Our rider's hand wheel sits on a thin plastic console that cannot carry it. Design the support underneath.

The datum is the line where the console top's underside meets the inside of the vertical 6 mm steel side wall. From there the underside slopes down at 15° away from the wall. The wheel's axis stands square to that slope, 109 mm from the line. Its base has three M5 screws on a 76 mm circle, one of them on the line through the axis parallel to the wall, toward the nose. Sleeves through the console take their clamping force. A 5 mm lead comes down the axis.

Two M6 screws end in the wall 40 mm below the datum line, one 5 mm from the axis toward the nose and one 55 mm from it the other way; leave both free. The rim's radius is 100 mm, its middle stands 75 mm above the underside, and a rider may pull himself up by it with 500 N. Sixty a year.

The wall is the only strong neighbour, so the support is a cantilever from it: one piece of 8 mm S235, 100 wide, laser-cut and bent once to the 75° between wall and slope. An 80 mm leg is welded to the wall, along the groove between bend and wall and along its lower edge, but not down its sides: the farther M6 hole begins 2 mm from one of them, and a weld there would run into it. The other leg runs under the console to 48 mm past the wheel's axis, which covers all three screws.

The pull is worst at the far side of the rim, 209 mm out along the slope and 75 mm above it, which is 222 mm from the bend. At the bend this gives 500 x 222 / (100 x 8² / 6) = 104 MPa, well under the yield of S235. The two welds lie 54 mm apart and take 500 x 222 / 54 = 2.1 kN each, which is little for 100 mm of seam. The same thickness lets the M5 screws be tapped straight into the plate with 1.6 diameters of thread.

A 14 mm hole on the axis passes the lead, and a 9 mm hole in the wall leg clears the end of the nearer M6 screw. The inside bend radius is 12 mm.

The model, in build123d:

```python
"""Wheel bracket. Carries the hand wheel under the console's top.

Its origin is where the wheel's axis meets the underside of that top, 109 from the datum line. z runs up the axis, y up the slope to the wall, x away from the nose.
"""

import math
from build123d import *

UP = (0, 0, 1)
SIDES = (1, -1)
BRACKET_T = 8
BRACKET_R = 12
FORM_T = 2.5
CONSOLE_Z = 700
CONSOLE_H = 338
CONSOLE_SLOPE = 15
HAND_WHEEL_Y = 300
HAND_WHEEL_OUT = 110
HAND_WHEEL_PCD = 76
STAND_Y = 325
STAND_Z = 930
STAND_BOLTS = [(STAND_Y + s * 30, STAND_Z + z) for z in (10, 65) for s in SIDES]


def sin(degrees):
    return math.sin(math.radians(degrees))


def cos(degrees):
    return math.cos(math.radians(degrees))


def tan(degrees):
    return math.tan(math.radians(degrees))


def at(point, along=UP, across=None):
    """The place at a point whose z axis lies along a direction."""
    return Plane(point, x_dir=across, z_dir=along).location


def circle_of(diameter, count, start=0):
    return [(diameter / 2 * cos(start + 360 * k / count), diameter / 2 * sin(start + 360 * k / count)) for k in range(count)]


def outline(*corners):
    """A sketch through corners (u, v), or (u, v, radius) where they are rounded."""
    ends = []
    for before, here, after in zip(corners[-1:] + corners[:-1], corners, corners[1:] + corners[:1]):
        point, radius = Vector(here[:2]), here[2] if len(here) > 2 else 0
        back, on = (Vector(before[:2]) - point).normalized(), (Vector(after[:2]) - point).normalized()
        half = back.get_angle(on) / 2
        ends.append((point + back * radius / tan(half), point + (back + on).normalized() * (radius / sin(half) - radius), point + on * radius / tan(half)) if radius else (point,))
    return through(ends)


def through(arcs):
    """A sketch along arcs of three points, or single points, with straight lines between them."""
    edges = []
    for here, after in zip(arcs, arcs[1:] + arcs[:1]):
        if len(here) > 1:
            edges.append(Edge.make_three_point_arc(*here))
        if (Vector(after[0]) - Vector(here[-1])).length > 1e-6:
            edges.append(Edge.make_line(here[-1], after[0]))
    return Face(Wire(edges))


def strip(thickness, radius, *path):
    """The section of a bent sheet that lies to the left of a path. A third number at a corner is its own inside radius."""
    near, far = [], []
    for k, here in enumerate(path):
        point = Vector(here[:2])
        ways = [(Vector(b[:2]) - Vector(a[:2])).normalized() for a, b in zip(path[max(k - 1, 0):k + 1], path[max(k - 1, 0) + 1:k + 2])]
        left, other = (Vector(-way.Y, way.X) for way in (ways[0], ways[-1]))
        beyond = point + (left + other) * thickness / (1 + left.dot(other))
        inside = here[2] if len(here) > 2 else radius
        radii = (0, 0) if len(ways) == 1 else (inside + thickness, inside) if ways[0].cross(ways[1]).Z > 0 else (inside, inside + thickness)
        near.append((point.X, point.Y, radii[0]))
        far.append((beyond.X, beyond.Y, radii[1]))
    return outline(*near, *far[::-1])


def holes(diameter, along, points, depth=25):
    """Holes that reach a depth to each side of their points."""
    with Locations(*[at(point, along) for point in points]):
        Hole(diameter / 2, depth)


def plate_x(sketch, thickness, x=0, mode=Mode.ADD):
    """Extrudes a sketch of (y, z) to both sides of x."""
    extrude(Plane.YZ.offset(x) * sketch, thickness / 2, both=True, mode=mode)


HAND_WHEEL_SCREWS = circle_of(HAND_WHEEL_PCD, 3, 60)

wall, screw = HAND_WHEEL_OUT - FORM_T * tan(CONSOLE_SLOPE), CONSOLE_Z + CONSOLE_H - FORM_T / cos(CONSOLE_SLOPE) - STAND_BOLTS[-1][1]
with BuildPart() as bracket:
    plate_x(strip(BRACKET_T, BRACKET_R, (wall - 80 * sin(CONSOLE_SLOPE), -80 * cos(CONSOLE_SLOPE)), (wall, 0), (-48, 0)), 100)
    holes(5, UP, [(*point, 0) for point in HAND_WHEEL_SCREWS], 10)
    holes(14, UP, [(0, 0, 0)], 10)
    holes(9, (0, cos(CONSOLE_SLOPE), -sin(CONSOLE_SLOPE)), [(y - HAND_WHEEL_Y, wall - screw * sin(CONSOLE_SLOPE), -screw * cos(CONSOLE_SLOPE)) for y, _ in STAND_BOLTS[-1:]], 10)  # clear of the nearer M6 screw in the wall

result = bracket.part
```
